Between the lower shell and the canopy of our folding quadcopter sits a deck that everything hangs on. Please design it. Origin: ground level midway between the rotors, +y to the tail.

- The lower shell meets it at z 19.2 mm.
- Four 2.5 mm pivot pins with 3.3 mm heads seat at z 23.2, at x ±19, y ±25.3, and must stay in it during assembly. Each has a knurl under its head, and an M1.6 screw from below then ties it to the lower shell's lug. The arms are 5.7 wide with their tops at z 21.1. They must stop dead at 31° off the x axis, and again after folding 117° toward mid-body.
- A 0.8 mm circuit board hangs with its underside at z 17.8. It has 1.7 mm holes at x ±11.8, y -11.5 and y 15.
- A 14 x 20 video module lies on top, centred at y -10.5. It gives off 0.9 W and needs air on both faces.
- The power button's stem comes down at y 6.2.
- Two 1.4 mm screws at x ±9.2, y 30.8 fix the lower shell to it. Three more pass through it into the canopy, at x ±10.2, y -29 and at x 0, y 24.6.
- The camera tilts about an axis at y -29.6, z 13.7. The deck presses on its two 2 x 1 mm O-rings at x ±6.95, and stops it at 40° down.
- The deck also takes a tail lens 10.3 mm wide behind y 33.65, backs the foam over the board's barometer at x 7.5, y 1, and has openings for the nose lights at x ±11.8, y -16.8.

A hard landing lifts each pin's seat with about 85 N. We build 200,000 a year.

The deck is a 0.95 mm ABS moulding, open downward, so a plain core can form its posts, forks and ribs.

Each upper lug is thickened to 2.0 mm round the pin. Its 2.48 mm bore grips the knurl on the 2.5 mm shank, as 0.02 mm of interference alone could vanish in the moulding's tolerance. In a hard landing the pin's head holds the boss down, because the screw below ties the pin to the lower shell. The fork's side walls lie 2.85 mm from the pivot's axis at both ends of travel, so the arm's flat flanks meet them squarely.

Four posts hold the board. Two take screws and two end in 1.4 mm pegs, which place the board without further screws.

Under the video module I cut a window of 16.6 x 23.2 mm and leave lands at its corners. Air then reaches the lower face as well. A second window lets the button's stem through.

The part in CadQuery (millimetres):

```python
"""Frame."""

import math
import cadquery as cq

WALL = 0.95
SEAM = 19.2  # the lower shell meets the frame
GAP = 0.1  # between mouldings that nest or run
PIVOT_X, PIVOT_Y = 19, 25.3
ARM_SPLAY = 31
FOLD = 117
ARM_WIDTH = 5.7
ARM_TOP = 21.1
ROOT_R = 3.35
LUG_TOP = 22.6
PIN_SEAT = 23.2
PIN_D = 2.5
LEAD_IN = 0.35
CANOPY = [(10.1, -36.9, 0), (15.3, -30.3, 5), (15.3, -8, 0), (12.6, -3.9, 0), (8.1, 28.3, 3.8)]
FRAME_NOSE = [*CANOPY[:4], (12.2, 1, 0)]
WAIST = [(12.9, -3.9, 0), (13.5, 8, 0)]
HUMP = [(12, 3.8, 0), (15.5, 13.8, 2), (13.6, 36.3, 6)]
TAIL_RECESS = [(9, 14.5, 0), (11.7, 19, 3), (10.4, 31.3, 3.5)]
FRAME_ROOM = [(13.2, -25.5, 0), (13.2, -8.7, 0), (10.6, -4.6, 0), (12.5, 8.2, 0), (14.5, 14, 2), (12.7, 35.3, 5)]
FRONT_LUG = [(12, -29.6, 0), (19.7, -30.7, 2), (22.7, -28.2, 2), (24, -24.9, 2), (22.7, -21.5, 2), (12, -15.6, 0)]
REAR_LUG = [(11, 13.6, 0), (23.2, 21.2, 2), (24.3, 25, 2), (22.9, 28.4, 2), (19.9, 30.4, 2), (11, 28.9, 0)]
HUMP_CROWN = (25.4, 12, 60, 170)
DECK, LEDGE, HUMP_CREASE = 23, 21.3, 22.2
LENS_WIDTH, LENS_FRONT = 10.3, 33.65
GRILLE_PITCH = 1.15
GRILLE_FRONT = -34.2
GRILLE_BACK = -32.3
SHOULDER = 16.2
CAMERA_Y = -29.6
CAMERA_Z = 13.7
CAMERA_A = 6.2
STUB_D, STUB_END, NOTCH_X = 2.1, 7.5, CAMERA_A + 0.2
RING_CORD = 1
RING_SEAT_R = STUB_D / 2 + 0.77 * RING_CORD
SADDLE = RING_SEAT_R + 1  # half the width of the frame's saddles over the O-rings
TILT_DOWN, TAB_X, TAB_END, TAB_WIDTH, TAB_T = 40, 3.8, 5.7, 2.2, 1.2  # the tilt ends on two tabs
BOARD_SCREW_LENGTH = 4
SCREW_PILOT = 1.1
SCREW_CLEAR = 1.7
BOSS_D = 3.2
FRONT_SCREW = (10.2, -29)
REAR_SCREW = (9.2, 30.8)
SPIGOT_LOW = 16.6
NOSE_PLATE, NOSE_END = SEAM + 1, -34.5
TAIL_SCREW = (0, 24.6)
TAIL_SEAT = SEAM
BOARD_Z = 17.8
BOARD_T = 0.8
BOARD_TOP = BOARD_Z + BOARD_T
BOARD_SCREWS = [(-11.8, -11.5), (11.8, 15)]
BOARD_PEGS = [(-x, y) for x, y in BOARD_SCREWS]
BAROMETER, BAROMETER_BOSS, NOSE_LIGHT = (7.5, 1), BOARD_TOP + 3.15, (11.8, -16.8)
WIFI, WIFI_Y, WIFI_LAND = (14, 20, 0.8), -10.5, 2
WINDOW_X, WINDOW_FRONT, WINDOW_REAR = 8.3, -24.4, -1.2
CORNERS = {"front left": (1, -1), "front right": (-1, -1), "rear right": (-1, 1), "rear left": (1, 1)}
UP = cq.Vector(0, 0, 1)


def pair(x, y):
    return [(x, y), (-x, y)]


def polar(length, angle):
    return cq.Vector(length * math.cos(math.radians(angle)), length * math.sin(math.radians(angle)), 0)


def heading(side, end, folded=0):
    """The way an arm points, in degrees from +x."""
    angle = end * (ARM_SPLAY - folded)
    return angle if side > 0 else 180 - angle


def whole(half):
    return [*half, *((-x, y, r) for x, y, r in reversed(half))]


def outline(corners, inset=0, z=0):
    """The lines and arcs of an anticlockwise outline at height z, drawn in by inset."""
    points = [cq.Vector(x, y, z) for x, y, _ in corners]
    ways = [(b - a).normalized() for a, b in zip(points, points[1:] + points[:1])]
    bends = []
    for point, (_, _, radius), before, after in zip(points, corners, ways[-1:] + ways, ways):
        turn = math.atan2(before.cross(after).z, before.dot(after))
        corner = point + UP.cross(before + after) * (inset / (1 + math.cos(turn)))
        leg = radius and max(radius - math.copysign(1, turn) * inset, 0.3) * math.tan(abs(turn) / 2)
        bends.append((corner - before * leg, before, corner + after * leg))
    edges = []
    for (start, way, end), following in zip(bends, bends[1:] + bends[:1]):
        if start != end:
            edges.append(cq.Edge.makeTangentArc(start, way, end))
        edges.append(cq.Edge.makeLine(end, following[0]))
    return edges


def facet(a, b):
    """The plane, cone or blend between two edges, one above the other."""
    if a.geomType() == "LINE":
        corners = [a.startPoint(), a.endPoint(), b.endPoint(), b.startPoint()]
        return cq.Face.makeFromWires(cq.Wire.makePolygon(corners, close=True))
    low, high = a.arcCenter(), b.arcCenter()
    if (low - high).cross(UP).Length < 1e-7:
        section = cq.Wire.makePolygon([a.startPoint(), b.startPoint(), high, low], close=True)
        axis = a.tangentAt(0).cross(a.tangentAt(1))
        wedge = cq.Solid.revolve(section, [], math.degrees(a.Length() / a.radius()), low, low + axis)
        return next(face for face in wedge.Faces() if face.geomType() != "PLANE")
    return cq.Face.makeRuledSurface(a, b)


def faceted(corners, *levels):
    """A solid with flat facets through levels of (z, inset)."""
    rings = [outline(corners, inset, z) for z, inset in levels]
    sides = [facet(a, b) for low, high in zip(rings, rings[1:]) for a, b in zip(low, high)]
    ends = [cq.Face.makeFromWires(cq.Wire.assembleEdges(ring)) for ring in (rings[0], rings[-1])]
    return cq.Workplane(obj=cq.Solid.makeSolid(cq.Shell.makeShell([ends[0], *sides, ends[1]])))


def crown(top, summit, across, along):
    """What lies under a doubly curved top."""
    half = 20
    sag = half**2 / (2 * across)
    return (
        cq.Workplane("XZ", origin=(0, summit, 0))
        .bezier([(-half, top - sag), (0, top + sag), (half, top - sag)])
        .lineTo(half, top - 18)
        .lineTo(-half, top - 18)
        .close()
        .revolve(30, (0, top - along, 0), (1, top - along, 0))
        .rotate((0, summit, top - along), (1, summit, top - along), -15)
    )


def turned(*profile):
    """A body of revolution about z, from (r, z) corners."""
    return cq.Workplane("XZ").polyline(profile).close().revolve(360, (0, 0, 0), (0, 1, 0))


def peg(d, start, end, draft=1):
    """A round boss or core pin, d across at height end and wider toward start."""
    wide = d + 2 * abs(end - start) * math.tan(math.radians(draft))
    return turned((0, start), (wide / 2, start), (d / 2, end), (0, end))


def rib(x0, x1, y0, y1, start, end, draft=1):
    """A block with these sides at height start, which narrows toward end."""
    corners = [(x0, y0, 0), (x1, y0, 0), (x1, y1, 0), (x0, y1, 0)]
    return faceted(corners, (start, 0), (end, abs(end - start) * math.tan(math.radians(draft))))


def both_sides(solid):
    return solid.mirror("YZ", union=True)


def placed(solid, points):
    """A copy of the solid at each point."""
    return cq.Workplane("XY").pushPoints(points).eachpoint(lambda at: solid.val().moved(at))


def pivots():
    return [(side * PIVOT_X, end * PIVOT_Y) for side, end in CORNERS.values()]


def fork(end, start, stop):
    """The room that a left arm sweeps between its lugs, with the window for its leads. Its two flanks are the stops."""
    spread, folded = heading(1, end), heading(1, end, FOLD)
    flanks = [polar(ARM_WIDTH / 2, spread + end * 90), polar(ARM_WIDTH / 2, folded - end * 90)]
    fan = [cq.Vector(0, 0, 0), flanks[0], flanks[0] + polar(12, spread), polar(14, (spread + folded) / 2), flanks[1] + polar(12, folded), flanks[1]]
    pivot = cq.Workplane("XY", origin=(PIVOT_X, end * PIVOT_Y, start))
    return (
        pivot.circle(ROOT_R + 1.5 * GAP)
        .extrude(stop - start)
        .union(pivot.polyline(fan).close().extrude(stop - start, combine=False))
        .union(pivot.center(-4, -end * 1.7).rect(6, 3.4).extrude(stop - start, combine=False))
    )


def upper_lug(corners):
    return faceted(corners, (SEAM, 0), (LEDGE, 0.05), (LUG_TOP, 0.75))


def ledge(corners):
    return faceted(whole(corners), (SEAM, 0), (LEDGE, 0.08), (DECK, 1.5))


def hump():
    form = faceted(whole(HUMP), (SEAM, 0), (HUMP_CREASE, 0.1), (26, 2.4))
    return form.intersect(crown(*HUMP_CROWN))


def frame_hollow():
    return faceted(whole(FRAME_ROOM), (SEAM - 1, 0), (LEDGE - 0.4, 0.1), (DECK - WALL, 1))


def frame_skin():
    skin = (
        hump()
        .cut(faceted(whole(CANOPY), (DECK, 0), (26, -0.1)))
        .cut(faceted(whole(TAIL_RECESS), (DECK, 0), (26, -0.3)))
        .union(ledge([WAIST[0], (WAIST[1][0] + 0.1, WAIST[1][1] + 2, 0)]))
        .union(faceted(whole(FRAME_NOSE), (SEAM, WALL + 1.5 * GAP), (DECK, WALL + 3 * GAP)))
    )
    for lug in (FRONT_LUG, REAR_LUG):
        skin = skin.union(both_sides(upper_lug(lug)))
    pin_boss = turned((0, LUG_TOP - 0.5), (2.35, LUG_TOP - 0.5), (2.35, LUG_TOP), (1.8, PIN_SEAT), (0, PIN_SEAT))
    skin = (
        skin.union(placed(pin_boss, pivots()))
        .cut(placed(peg(PIN_D - 0.02, PIN_SEAT + 1, ARM_TOP, 0), pivots()))
        .cut(placed(peg(PIN_D - 0.02, PIN_SEAT, PIN_SEAT - LEAD_IN, 20), pivots()))
    )
    # Nose plate, rear spigots, the cup for the canopy's tail boss, the saddles that squeeze the camera's O-rings and the tilt's stops
    tab = polar(TAB_END, TILT_DOWN) + polar(TAB_T / 2, TILT_DOWN + 90)
    return (
        skin.cut(faceted(whole([*CANOPY[:2], (CANOPY[1][0], -24.3, 0)]), (NOSE_PLATE, 2.1), (DECK + 1, 2)))
        .cut(rib(-15, 15, CANOPY[0][1], NOSE_END, SEAM, DECK + 1, -1))
        .cut(placed(peg(SCREW_CLEAR, SEAM, NOSE_PLATE, 0), pair(*FRONT_SCREW)))
        .union(placed(spigot(), pair(*REAR_SCREW)))
        .cut(placed(peg(BOSS_D, DECK + 1, TAIL_SEAT + 1, 2), [TAIL_SCREW]))
        .union(board_posts())
        .union(both_sides(rib(NOTCH_X, STUB_END + 0.15, CAMERA_Y - SADDLE, CAMERA_Y + SADDLE, SEAM + 0.5, CAMERA_Z + 0.2, 0.6)))
        .cut(across_nose(RING_SEAT_R, STUB_END + 0.5))
        .union(both_sides(rib(TAB_X - TAB_WIDTH / 2, TAB_X + TAB_WIDTH / 2, CAMERA_Y + tab.x - 1, FRAME_ROOM[0][1], SEAM + 0.5, CAMERA_Z + tab.y, 0)))
        # A rib on each side of the nose ends on the camera's shoulder
        .union(both_sides(rib(NOTCH_X - GRILLE_PITCH, NOTCH_X - 1.5 * GAP, GRILLE_FRONT, GRILLE_BACK, SEAM + 0.5, SHOULDER, 0.6)))
    )


def spigot():
    return turned((0, DECK - 0.5), (BOSS_D / 2, DECK - 0.5), (BOSS_D / 2 - 0.05, SPIGOT_LOW + 0.3), (BOSS_D / 2 - 0.3, SPIGOT_LOW), (0, SPIGOT_LOW))


def board_posts():
    """Four posts under the deck carry the board: two take its screws, and two end in pegs that place it."""
    boss = peg(BOSS_D - 0.2, DECK - 0.5, BOARD_TOP, 0.6)
    post = turned((0, DECK - 0.5), (0, BOARD_Z - 0.4), (0.45, BOARD_Z - 0.4), (0.7, BOARD_Z), (0.7, BOARD_TOP), (1.15, BOARD_TOP), (1.2, DECK - 0.5))
    return placed(boss, BOARD_SCREWS).add(placed(post, BOARD_PEGS))


def lens_notch(grow=0):
    return rib(-LENS_WIDTH / 2 - grow, LENS_WIDTH / 2 + grow, LENS_FRONT - grow, 40, SEAM - 1, 26, 3)


def window(width, length, radius, points):
    """Rounded rectangles through the deck, centred on the points."""
    return (
        cq.Workplane("XY", origin=(0, 0, DECK - 1.5))
        .pushPoints(points)
        .rect(width, length)
        .extrude(1.5)
        .edges("|Z")
        .fillet(radius)
    )


def frame_room():
    room = frame_hollow()
    for end in (-1, 1):
        room = room.union(both_sides(fork(end, SEAM - 1, ARM_TOP + GAP)))
    for out, y0, y1 in ((15.2, -22.5, -18.8), (15.3, 17.8, 22.5), (14.5, 24.5, 28.2)):  # the lugs' roots are cored
        room = room.union(both_sides(rib(12, out, y0, y1, SEAM - 1, ARM_TOP + GAP)))
    room = room.union(lens_notch(GAP / 2))
    # Windows in the deck under the video module, for the button's stem and for the nose lights, and bosses for the foam and the screws
    land_x, land_y = (WIFI[0] + WIFI_LAND) / 2, (WIFI[1] - WIFI_LAND / 2) / 2
    lands = [(x, WIFI_Y + y) for x in (-land_x, land_x) for y in (-land_y, land_y)]
    video = window(2 * WINDOW_X, WINDOW_REAR - WINDOW_FRONT, 1, [(0, (WINDOW_FRONT + WINDOW_REAR) / 2)])
    video = video.cut(window(3 * WIFI_LAND, 1.5 * WIFI_LAND, 0.6, lands))  # lands for the module's corners
    room = (
        room.union(video)
        .union(window(13, 15, 2, [(0, 10.5)]))
        .union(placed(peg(2 * 1.3, DECK - 1.5, DECK, 0), pair(NOSE_LIGHT[0] - 1, NOSE_LIGHT[1])))
        .cut(placed(peg(BOSS_D, DECK, BAROMETER_BOSS), [BAROMETER]))
        .cut(board_posts())
    )
    for x, y in BOARD_SCREWS + BOARD_PEGS:
        room = room.cut(rib(*sorted((x, 1.3 * x)), y - 0.55, y + 0.55, DECK, SEAM + 0.3))
    return (
        room.union(placed(peg(SCREW_PILOT - 0.05, BOARD_Z, BOARD_Z + BOARD_SCREW_LENGTH + 0.5, 0.5), BOARD_SCREWS))
        .cut(placed(spigot(), pair(*REAR_SCREW)))
        .union(placed(peg(SCREW_PILOT - 0.05, SPIGOT_LOW - 0.5, DECK - WALL, 0.5), pair(*REAR_SCREW)))
        .cut(placed(peg(BOSS_D + 2 * WALL + 0.05, DECK, TAIL_SEAT), [TAIL_SCREW]))
        .union(placed(peg(SCREW_CLEAR, TAIL_SEAT, TAIL_SEAT + 1, 0), [TAIL_SCREW]))
    )


def across_nose(radius, reach):
    """A cylinder on the camera's tilt axis."""
    return cq.Workplane("YZ", origin=(0, CAMERA_Y, CAMERA_Z)).circle(radius).extrude(reach, both=True)


result = frame_skin().cut(frame_room())
```
